Rear half of a console that sits on top of an exercise machine's mast. The datum is the display's centre, x running down towards the user, depth measured from the seam with the front half. That seam's outline runs from x = −74 to 191 and is 178 mm wide. Four 2.9 mm tapping screws, 13 mm long, go forward into the front half at (−50, ±58) and (104, ±73). A steel plate on the mast lies against the back, 28 mm from the seam, with M5 screws at x = 66 and 162, y = ±40, and cables come through it at x = 94. A holder for two AA cells, 32 × 58 × 14 mm, must be reached from behind, centred on the datum, under a door with screws at y = ±39. Users push and lean on the console. 20,000 a year.

People lean on the console, so the path from its walls to the four M5 screws matters most. I mould an ABS shell, 2.5 mm thick at the back and 2.3 mm at the sides, and run a 1.8 mm rib from wall to wall across each pair of mounting bosses. The bosses are 11.5 mm across, with 6 mm holes for threaded inserts, because plastic threads would strip under repeated leaning.

The cells sit in a pocket of 36 × 62 mm, 17 mm deep and open to the back, with a 6 mm hole for their leads. Two bosses beside it take the door's screws. A 22 mm hole lets the mast's cables in.

The case screws lie at the bottom of wells that leave 2.5 mm of plastic under the head. A 13 mm screw therefore reaches the front half, though the shell is 28 mm deep. Wells, pocket and bosses all draw along one axis.

The part in FreeCAD (millimetres):

```python
"""Console back. Drawn lying on its rim; y and z are turned over in the console.
The rim, at the seam, is at z = 20 and the back at z = 48; z = 0 is the console's face at the display."""

import math
import FreeCAD as App
import Part
from FreeCAD import Vector

SIDES = -1, 1
Z = Vector(0, 0, 1)


def tan(angle):
    return math.tan(math.radians(angle))


WALL = 2.5
CONSOLE_SEAM = -20
CONSOLE_BACK = -48
MOUNT_X = 94
CONSOLE = [(-78, 0, 200), (-62, -82, 24), (60, -90, 800), (178, -85, 30), (194, 0, 150), (178, 85, 30), (60, 90, 800), (-62, 82, 24)]
MOUNT_SCREWS = [(x, y) for x in (-28, 68) for y in (-40, 40)]
CASE_SCREWS = [(x, s * y) for x, y in ((-50, 58), (104, 73)) for s in SIDES]
BAY = (36, 62, 17)
DOOR_SCREWS = ((0, -39), (0, 39))


def rounded(corners, z):
    """A closed outline at height z: straights from corner to corner, with an arc in each corner that has a radius."""
    points, edges, stops = [Vector(x, y, z) for x, y, _ in corners], [], []
    for k, p in enumerate(points):
        a, b, r = (points[k - 1] - p).normalize(), (points[(k + 1) % len(points)] - p).normalize(), corners[k][-1]
        half = a.getAngle(b) / 2
        back = r / math.tan(half) if r else 0
        middle = p + (a + b).normalize() * (r / math.sin(half) - r)
        stops.append((p + a * back, p + b * back, middle, r))
    for k, (start, end, middle, r) in enumerate(stops):
        if (start - stops[k - 1][1]).Length > 1e-4:
            edges.append(Part.LineSegment(stops[k - 1][1], start).toShape())
        if r:
            edges.append(Part.Arc(start, middle, end).toShape())
    return Part.Wire(edges)


def inset(corners, by):
    """An anticlockwise outline moved inward."""
    moved = []
    for before, (x, y, r), after in zip(corners[-1:] + corners, corners, corners[1:] + corners):
        a = Vector(x - before[0], y - before[1], 0).normalize()
        b = Vector(after[0] - x, after[1] - y, 0).normalize()
        shift = Z.cross(a + b) * (by / (1 + a.dot(b)))
        moved.append((x + shift.x, y + shift.y, r and max(r - math.copysign(by, a.cross(b).z), 0.5)))
    return moved


def oblong(x0, x1, half, r):
    return [(x0, -half, r), (x1, -half, r), (x1, half, r), (x0, half, r)]


def body(levels, wall=0):
    """A solid through outlines at their heights; with a wall, the room inside it, open below."""
    wires = [rounded(inset(corners, 0.85 * wall), z - wall) for z, corners in levels.items()]
    return Part.makeLoft(wires, True, True)


def drafted(corners, z0, z1, draft=1):
    """A block of this outline at z0, narrowing toward z1."""
    return body({z0: corners, z1: inset(corners, abs(z1 - z0) * tan(draft))})


def pegs(places, z0, z1, d, draft=0.55):
    """Round bosses or cored holes, d across at z0 and narrowing toward z1."""
    h = abs(z1 - z0)
    # a quarter turn puts the seam edge of each cone in line with the ribs, which swallow it
    return [
        Part.makeCone(d / 2, d / 2 - h * tan(draft), h, Vector(x, y, z0), Vector(0, 0, z1 - z0)).rotated(Vector(x, y, z0), Z, 90)
        for x, y in places
    ]


def drill(holes):
    return [Part.makeCylinder(d / 2, depth + 2, Vector(*mouth) - along, along) for mouth, along, d, depth in holes]


seam, back, bay = -CONSOLE_SEAM, -CONSOLE_BACK, oblong(-BAY[0] / 2, BAY[0] / 2, BAY[1] / 2, 2)
levels, mounts = {seam: CONSOLE, back - 6: inset(CONSOLE, 2), back: inset(CONSOLE, 8)}, [(MOUNT_X + x, y) for x, y in MOUNT_SCREWS]

result = (
    body(levels)
    .cut(body(levels, WALL))
    .fuse(drafted(inset(bay, -2), back - 1, back - BAY[2] - 2))
    .cut(drafted(bay, back + 1, back - BAY[2]))
    .fuse(pegs(CASE_SCREWS, back - 1, seam, 11))
    .cut(pegs(CASE_SCREWS, back, seam + WALL, 6.8))
    .fuse(pegs(DOOR_SCREWS, back - 1, back - 10, 6.4))
    .cut(pegs(DOOR_SCREWS, back, back - 8.5, 2.4, 0.25))
    .fuse(pegs(mounts, back - 1, back - 11, 11.5))
)

# ribs: they carry a push on the console from the walls to the mount
for x in sorted({x for x, _ in mounts}):
    rib = drafted(oblong(x - 0.9, x + 0.9, 100, 0), back - 1, seam + 3, 0.55)
    result = result.fuse(rib.common(body(levels, WALL / 2)))

result = result.cut(pegs(mounts, back, back - 9, 6, 0.1)).cut(
    drill(
        [
            ((MOUNT_X, 0, back), Z * -1, 22, WALL),
            ((0, BAY[1] / 2 - 6, back - BAY[2]), Z * -1, 6, 2),
            *[((x, y, seam), Z, 3.3, WALL) for x, y in CASE_SCREWS],
        ]
    )
)
result = result.removeSplitter()
Part.show(result)
```
